- Carries a small camera and tilts it 30 degrees up and down inside a robot's turret.
- Datum: the tilt axis, at the inner face of the arm that holds the motor.
- The motor's 3 mm shaft, with a flat 1 mm from its centre, reaches 9.5 mm past that face.
- A fixed 3 mm peg stands on the arm 12 mm below the axis and projects 2.5 mm. The motor finds its zero by driving against it, 3 degrees past the working range.
- The camera is 12 x 12 mm and 12.5 mm long, looks forwards at right angles to the axis, and has its lead at the back, 4 mm below its middle and 3 mm to the side away from the arm.
- Room: 18 mm round the axis and 23 mm along it.
- Torque: up to 0.3 N m, or 25 N at the peg.
- Indoors; 120 a year.

A round body keeps the same gap to the turret at every tilt, so I make a drum 34 mm in diameter and 18 mm wide, starting 0.5 mm from the arm. It combines a square pocket in the rim with a D-shaped hole and a curved groove in one end. Powder-printed nylon gives all of them in one piece, black to keep reflections down.

The camera's pocket is 12.3 mm square and 13 mm deep, so the lens ends 0.5 mm inside the rim. The shaft enters 9 mm, to the drum's middle, and is bonded as well, because its flat is small. A 4 mm hole for the lead passes just beyond the shaft's end into the back of the pocket.

The peg runs in a groove 2.4 mm deep at 12 mm radius. The groove's centre line runs only 31.6 degrees each way, because its round ends leave the peg another 0.3 mm, or 1.4 degrees. The drum therefore stops at 33 degrees, where the motor should find its zero. With a centre line of 33 degrees it would stop at 34.4: outside the working range, but 1.4 degrees past that place.

The model, in CadQuery:

```python
"""Camera drum."""

import math
import cadquery as cq

TILT_RANGE = 30
DRUM_D = 34
DRUM_W = 18
YOKE_T = 4
TILT_SHAFT_D = 3
DRUM_POCKET = (12, 13)  # the camera's width, and the pocket's depth
TILT_STOP, TILT_PEG_R, TILT_PEG_D, TILT_PEG_L = TILT_RANGE + 3, 12, 3, 2  # the drum is homed against a peg on the yoke
TILT_GROOVE = TILT_STOP - 1.4  # half the groove's centre line; its round ends leave the peg another 0.3 mm, or 1.4 degrees
YOKE_X = -DRUM_W / 2 - 0.5 - YOKE_T


def flatted(d, start, length):
    """A shaft with a flat, or its hole."""
    x = d / 2 - 0.5
    y = math.sqrt((d / 2) ** 2 - x**2)
    return (
        cq.Workplane("XY", origin=(0, 0, start))
        .moveTo(x, -y)
        .lineTo(x, y)
        .threePointArc((-d / 2, 0), (x, -y))
        .close()
        .extrude(length)
    )


def make_camera_drum():
    """Its axis is z, with z = 0 on the arm's outer face, 4 mm before the datum; y is up, and the camera looks along -x."""
    middle = -YOKE_X
    drum = (
        cq.Workplane("XY", origin=(0, 0, middle - DRUM_W / 2))
        .circle(DRUM_D / 2)
        .extrude(DRUM_W)
        .edges("%CIRCLE")
        .fillet(1.5)
    )
    drum = drum.cut(flatted(TILT_SHAFT_D + 0.1, 0, middle))

    inner = TILT_PEG_R - (TILT_PEG_D + 0.6) / 2
    outer = TILT_PEG_R + (TILT_PEG_D + 0.6) / 2
    sin, cos = math.sin(math.radians(TILT_GROOVE)), math.cos(math.radians(TILT_GROOVE))
    groove = (
        cq.Workplane("XY", origin=(0, 0, middle - DRUM_W / 2))
        .moveTo(-outer * sin, -outer * cos)
        .threePointArc((0, -outer), (outer * sin, -outer * cos))
        .tangentArcPoint((inner * sin, -inner * cos), relative=False)
        .threePointArc((0, -inner), (-inner * sin, -inner * cos))
        .tangentArcPoint((-outer * sin, -outer * cos), relative=False)
        .close()
        .extrude(TILT_PEG_L + 0.4)
    )
    drum = drum.cut(groove)

    pocket = cq.Workplane("XY", origin=(DRUM_POCKET[1] - DRUM_D / 2, 0, middle)).box(
        DRUM_D, DRUM_POCKET[0] + 0.3, DRUM_POCKET[0] + 0.3, centered=(False, True, True)
    ).translate((-DRUM_D, 0, 0))
    drum = drum.cut(pocket)

    lead = (
        cq.Workplane("YZ", origin=(DRUM_D / 2, -4, middle + 3))
        .circle(4 / 2)
        .extrude(-(DRUM_D - DRUM_POCKET[1] + 1))
    )  # for the lead
    return drum.cut(lead)


result = make_camera_drum()
```
